Inside a beam's channel, this slide joins four rail blocks to a dispensing head of 12 kg. Heights count from the blocks' top face, x across and y along from the middle. Blocks: x ±27.5, y ±53, each with M3 threads 25 x 20 apart. A belt loop, 21 wide, runs along the centre and rises to height 6. Its clamp has its top at height 13.5 and M4 threads at x -2.5, y -100 and -88; the belt pulls it lengthwise with 135 N, 15 below the clamp's top. A key must reach those screws past the 100 mm wide head.

The channel is 89 wide inside and ends at 22.5; a cover 76 wide closes it up to 25.5. The head seats at 33.5, on M5 at x ±46.5, y ±25 and 4 mm pins at (46.5, -14) and (-46.5, 14).

Two end stops, 886 apart at height 10, limit 700 of travel: one at x 27.5 on the clamp's side, one at x -27.5 on the other; buffers are 15 long with M6 studs. A home flag needs two M3 in the end away from the clamp, at x 31, heights 10 and 17. Sixty yearly.

The head sits outside a covered channel, so the slide needs two webs that pass beside the cover. They are 4.5 thick and 76 long, with 1 mm to cover and wall, and end in flanges 10 thick that take the M5 threads and pressed dowels.

The body is milled from 6061, 87 x 150 and 20.5 high. With a 15 mm buffer at each end it leaves 3 mm before each stop. Sixteen counterbored M3 screws hold the blocks, and a tunnel 23 wide and 13.5 deep clears the belt.

The belt clamp hangs from a tongue, 20 wide and 7 thick, that reaches 37 past the body. Its screws thus lie beside the head, where a key gets at them. The pull bends the tongue by about 2.5 N m; through the counterbores, where 12 mm of full-height width is left, that makes some 26 MPa. Its root is rounded at 6.5 for the cutter.

The model, in CadQuery:

```python
"""X carriage. The blocks' top face, from which the brief counts heights, is at z = 23.5 here."""

import cadquery as cq

SIDES = (-1, 1)
PITCH = {3: 0.5, 4: 0.7, 5: 0.8, 6: 1, 8: 1.25, 12: 1.75}
TAP_DRILL = {3: 2.5, 4: 3.3, 5: 4.2, 6: 5, 8: 6.8, 12: 10.2}
CLEAR = {3: 3.4, 4: 4.5, 5: 5.5, 6: 6.6, 8: 9, 12: 13.5}
COUNTERBORE = {3: 6, 4: 8, 5: 9.5, 6: 11, 8: 14}
SINK = {3: 3.5, 4: 4.5, 5: 5.5, 6: 6.5, 8: 8.5}
DOWEL = 4
TIGHT = 0.02
RAIL_Z = 7.5
LIGHT = dict(top=16, holes=(25, 20))  # miniature 15 rail
CLAMP_L = 36
CLAMP_TOP = 37
HANGER_SCREWS = [(-2.5, -6), (-2.5, 6)]
FLAG_SCREWS = [(31, 33.5), (31, 40.5)]
X_BUFFER = dict(m=6, stud=10)
CHEEK_IN, CHEEK_OUT, FLANGE_OUT, FLANGE_T, FLANGE_SCREW_X = 39, 43.5, 53, 10, 46.5
X_DEPTH = 46
X_RAIL_X = 27.5
X_CARRIAGE_L, X_CARRIAGE_TOP, X_CHEEK_L, X_BLOCKS, X_CLAMP_Y = 150, 44, 76, (-53, 53), -94
X_TONGUE_W = 20
X_BUFFER_Z = 33.5
HEAD_SCREW_Y = 25


def about(centres, pattern):
    return [(x + a, y + b) for x, y in centres for a, b in pattern]


def drill(body, plane, points, d, depth):
    return body.copyWorkplane(plane).pushPoints(points).hole(d, depth)


def tap(body, plane, points, m, depth):
    """Blind tapped holes, drilled three pitches deeper."""
    body = drill(body, plane, points, m, depth)
    return drill(body, plane, points, TAP_DRILL[m], depth + 3 * PITCH[m])


def counterbore(body, plane, points, m):
    return body.copyWorkplane(plane).pushPoints(points).cboreHole(CLEAR[m], COUNTERBORE[m], SINK[m])


block_holes = [(a * LIGHT["holes"][0] / 2, b * LIGHT["holes"][1] / 2) for a in SIDES for b in SIDES]
X_BLOCK_SCREWS = about([(s * X_RAIL_X, y) for s in SIDES for y in X_BLOCKS], block_holes)
X_DOWELS = [(s * FLANGE_SCREW_X, -s * 14) for s in SIDES]

low, top, end = RAIL_Z + LIGHT["top"], X_DEPTH + 1 + FLANGE_T, X_CARRIAGE_L / 2

carriage = cq.Workplane("XY", origin=(0, 0, low)).box(
    2 * CHEEK_OUT, X_CARRIAGE_L, X_CARRIAGE_TOP - low, centered=(True, True, False)
)

# The two webs that pass beside a cover, and their flanges.
flange_low = X_DEPTH + 1
cheek = (
    cq.Workplane("XZ")
    .polyline([
        (CHEEK_IN, X_CARRIAGE_TOP),
        (CHEEK_OUT, X_CARRIAGE_TOP),
        (CHEEK_OUT, flange_low),
        (FLANGE_OUT, flange_low),
        (FLANGE_OUT, top),
        (CHEEK_IN, top),
    ])
    .close()
    .extrude(X_CHEEK_L / 2, both=True)
)
carriage = carriage.union(cheek).union(cheek.mirror("YZ"))

# carries the belt clamp beside the head, where a key reaches it
tongue_end = X_CLAMP_Y - CLAMP_L / 2
tongue = cq.Workplane("XY", origin=(0, tongue_end, CLAMP_TOP)).box(
    X_TONGUE_W, -end - tongue_end, X_CARRIAGE_TOP - CLAMP_TOP, centered=(True, False, False)
)
carriage = (
    carriage.union(tongue)
    .edges("|Z")
    .edges(cq.selectors.BoxSelector(
        (-X_TONGUE_W / 2 - 1, -end - 1, low),
        (X_TONGUE_W / 2 + 1, -end + 1, X_CARRIAGE_TOP),
    ))
    .fillet(6.5)
)

# tunnel for the belt
tunnel = cq.Workplane("XY", origin=(0, 0, low)).box(
    23, X_CARRIAGE_L, CLAMP_TOP - low, centered=(True, True, False)
)
carriage = carriage.cut(tunnel)

deck = cq.Workplane("XY", origin=(0, 0, X_CARRIAGE_TOP))
carriage = counterbore(carriage, deck, X_BLOCK_SCREWS, 3)
carriage = counterbore(carriage, deck, about([(0, X_CLAMP_Y)], HANGER_SCREWS), 4)

flanges = cq.Workplane("XY", origin=(0, 0, top))
head_screws = [(a * FLANGE_SCREW_X, b * HEAD_SCREW_Y) for a in SIDES for b in SIDES]
carriage = drill(carriage, flanges, head_screws, 5, FLANGE_T)
carriage = drill(carriage, flanges, X_DOWELS, DOWEL - TIGHT, FLANGE_T)

front = cq.Workplane("XZ", origin=(0, -end, 0))
back = cq.Workplane("ZX", origin=(0, end, 0))  # local x is z, local y is x
carriage = tap(carriage, front, [(X_RAIL_X, X_BUFFER_Z)], X_BUFFER["m"], X_BUFFER["stud"] + 2)
carriage = tap(carriage, back, [(X_BUFFER_Z, -X_RAIL_X)], X_BUFFER["m"], X_BUFFER["stud"] + 2)
carriage = tap(carriage, back, [(z, x) for x, z in FLAG_SCREWS], 3, 6)

result = carriage
```
